The small front wheels of a robotic mower each turn on one of these.

Datum: the wheel's middle plane.
- Fork cheeks: outer faces 18 mm to each side, about 3.2 mm thick, with 6.1 mm holes in line.
- Wheel: nylon, 28 mm wide at the hub. Its bore is narrowest in the middle, 6.2 mm, and opens toward both ends.
- Load: 150 N upward on the wheel when the mower is set down on one corner. Side loads go from the hub into the cheeks.
- The part goes in from one side, must not come out by itself, and has to come out again when a wheel is replaced.
- Sand, water and fertiliser; no lubrication.
- 60,000 a year.

A plain headed pin does this job. It is 6 mm thick, which leaves 0.1 mm in the cheeks and about 0.2 mm in the wheel, and it is stainless 304 because nobody will oil it.

The load is taken in the middle, where the bore is narrowest. Between cheek centres 33 mm apart the bending moment is 150 × 33 / 4 = 1240 N·mm. Divided by 21 mm³ that is about 58 MPa, well within the steel's strength.

One end has a head 10 mm across and 2 mm thick. At the other, a groove 5 mm in diameter lies 0.1 mm outside the cheek and takes a standard snap clip, which comes off with a screwdriver. The groove sees no bending, since it lies beyond the cheek. The pin runs on 3 mm past the cheek and ends in a chamfer that finds the far hole.

The head is upset in one blow and the groove is rolled, so nothing is cut.

The model, in build123d:

```python
"""Caster axle."""

import math
from build123d import *

FORK_W = 36


def half(*points):
    """A section (radius, z) to revolve about Z; a third size rounds that corner."""
    face = Face(Wire.make_polygon([(r, 0, z) for r, z, *_ in points]))
    for r, z, radius in (point for point in points if point[2:]):
        face = face.fillet_2d(radius, face.vertices().sort_by_distance((r, 0, z))[:1])
    return face


def peg(d, z0, z1, at=(0, 0), draft=0.6):
    """A round boss or core pin that is d across at z0 and narrows toward z1."""
    h = abs(z1 - z0)
    plane = Plane((at[0], at[1], z0), x_dir=(1, 0, 0), z_dir=(0, 0, z1 - z0))
    return Solid.make_cone(d / 2, d / 2 - h * math.tan(math.radians(draft)), h, plane) if draft else Solid.make_cylinder(d / 2, h, plane)


def rod(d, z0, z1, at=(0, 0)):
    return peg(d, z0, z1, at, 0)


AXLE_R, AXLE_Z = 3, FORK_W / 2
AXLE_SECTION = [(0, -AXLE_Z - 2), (4.5, -AXLE_Z - 2), (5, -AXLE_Z - 1.5), (5, -AXLE_Z), (AXLE_R, -AXLE_Z), (AXLE_R, AXLE_Z + 2.5), (AXLE_R - 0.5, AXLE_Z + 3), (0, AXLE_Z + 3)]
AXLE_GROOVE = (5, AXLE_Z + 0.1, 0.75)


def clip_groove(d, z, width):
    return rod(2 * d, z, z + width) - rod(d, z, z + width)


with BuildPart() as axle:
    revolve(half(*AXLE_SECTION), Axis.Z)
    add(clip_groove(*AXLE_GROOVE), mode=Mode.SUBTRACT)

result = axle.part
```
